Two windows in a palletizing robot's cast base, each 150 × 104 mm, have to be closed against cement dust and stray boots, and opened now and then to reach the cables. Round each window is a flat cast pad about 205 mm wide and 168 high, its upright edges slightly rounded, with four M6 threads at ±90 mm across and ±68 mm up from the window's middle; no other load acts, and 400 are needed a year.

A flat plate is all that this needs. I cut it by laser from 3 mm S235 and paint it: no tool to pay for, and stiff enough to take a kick over a window 150 mm wide.

At 202 × 160 mm it overlaps the window by 26 mm at the sides and 28 above and below. That is a broad face against dust, and it stays within the pad's outline. The corners are rounded by 8 mm, so they don't catch hands or cables.

Four holes of 6.6 mm match the M6 threads and give 0.3 mm of play all round, enough for the errors of a drilling jig and a laser. Their centres are 11 and 12 mm from the edges. With no bends and no countersinks, the plate fits either way round.

The model, in CadQuery:

```python
"""Base cover."""

import cadquery as cq

CLEAR = {3: 3.4, 4: 4.5, 5: 5.5, 6: 6.6, 8: 9, 10: 11, 12: 13.5, 16: 17.5, 20: 22}
COVER_T = 3


def corners(x, y, about=(0, 0)):
    return [(about[0] + a * x, about[1] + b * y) for a, b in ((1, 1), (-1, 1), (-1, -1), (1, -1))]


BASE_COVER = (202, 160)
BASE_COVER_SCREWS = corners(90, 68)
thick = COVER_T
corner = 8

result = (
    cq.Workplane("XY")
    .rect(*BASE_COVER)
    .extrude(thick)
    .edges("|Z")
    .fillet(corner)
    .faces(">Z")
    .workplane(origin=(0, 0, thick))
    .pushPoints(BASE_COVER_SCREWS)
    .hole(CLEAR[6])
)
```
